The controller's cables plug into a box at the back of a robot. This piece closes that box and carries the connectors. People pull on those cables, and the box is hosed down. One per robot, 300 a year.

X and Y are from the middle of the box.

- Box rim: 246 × 146 mm outside, opening 232 × 132 mm. M5 screws at ±111, ±61 mm. A foam seal lies on the rim.
- The leads leave through a Ø72 hole in the box's floor at X −58, Y 0.
- Motor connector: body 69 × 84 mm, flange 99 × 114 mm, M5 screws at ±42.5, ±50 mm from its middle.
- Data connector: body 26 × 26 mm, flange 56 × 56 mm, M5 screws at ±21, ±21 mm.
- Both flanges are 4 mm thick, sealed, and fitted from outside with M5 × 10 screws.
- An M8 earth bolt must pass through, with its nut outside. Under its head, inside the box, lies a bonded seal 13 mm across.

A flat plate of 5 mm S235, laser-cut and zinc-plated, is stiff enough to press the foam evenly between four screws. It is also thick enough to take M5 threads for the connectors, six turns deep, so no nuts are needed inside the box. The threads run right through, so these screws go in with thread locker, which keeps water from creeping along them.

The motor connector has the stiffest leads, so it goes at X −50, nearly over the hole in the floor. That leaves the right-hand side for the rest: the data connector at X 56, Y 22, and a 9 mm hole for the earth bolt below it at Y −40. The two flanges stay 28.5 mm apart, which leaves room for fingers and hoods.

The cut-outs are 71 × 86 and 28 × 28 mm, 1 mm clear of the bodies all round, with 3 mm corners. The outline is 248 × 148 mm with 16 mm corners, 1 mm beyond the box's 246 × 146 mm rim all round.

CAD program (CadQuery, mm):

```python
"""Socket plate."""

import cadquery as cq


def corners_of(x, y, centre=(0, 0)):
    return [(centre[0] + i * x, centre[1] + j * y) for i, j in ((-1, -1), (1, -1), (1, 1), (-1, 1))]


CLEARANCE = {3: 3.2, 5: 5.5, 6: 6.6, 8: 9, 10: 11, 12: 13.5, 16: 17.5, 20: 22, 24: 25}
BOX = (250, 150, 90)
BOX_CORNER = 16
LID = 5
LID_SCREWS, LID_SCREW = corners_of(BOX[0] / 2 - 14, BOX[1] / 2 - 14), (5, 16)
MOTOR_SOCKET, DATA_SOCKET = ((-50, 0), 71, 86), ((56, 22), 28, 28)  # place and cut-out
SOCKET_RIM = 14
CONNECTOR_SCREW = (5, 10)
EARTH_AT = (56, -40)
EARTH_BOLT = (8, 25)


def rounded_block(at, length, width, radius):
    """A rounded rectangle, for a connector's cut-out."""
    return cq.Workplane("XY").center(*at).rect(length, width).extrude(LID).edges("|Z").fillet(radius)


def socket_screws(socket):
    (x, y), wide, high = socket
    return corners_of(wide / 2 + SOCKET_RIM / 2, high / 2 + SOCKET_RIM / 2, (x, y))


plate = rounded_block((0, 0), BOX[0] - 2, BOX[1] - 2, BOX_CORNER)
for socket in (MOTOR_SOCKET, DATA_SOCKET):
    plate = plate.cut(rounded_block(*socket, 3))

plate = (
    plate.faces(">Z")
    .workplane(origin=(0, 0, LID))
    .pushPoints(LID_SCREWS)
    .hole(CLEARANCE[LID_SCREW[0]])
    .pushPoints(socket_screws(MOTOR_SOCKET) + socket_screws(DATA_SOCKET))
    .hole(CONNECTOR_SCREW[0])
    .pushPoints([EARTH_AT])
    .hole(CLEARANCE[EARTH_BOLT[0]])
)

result = plate
```
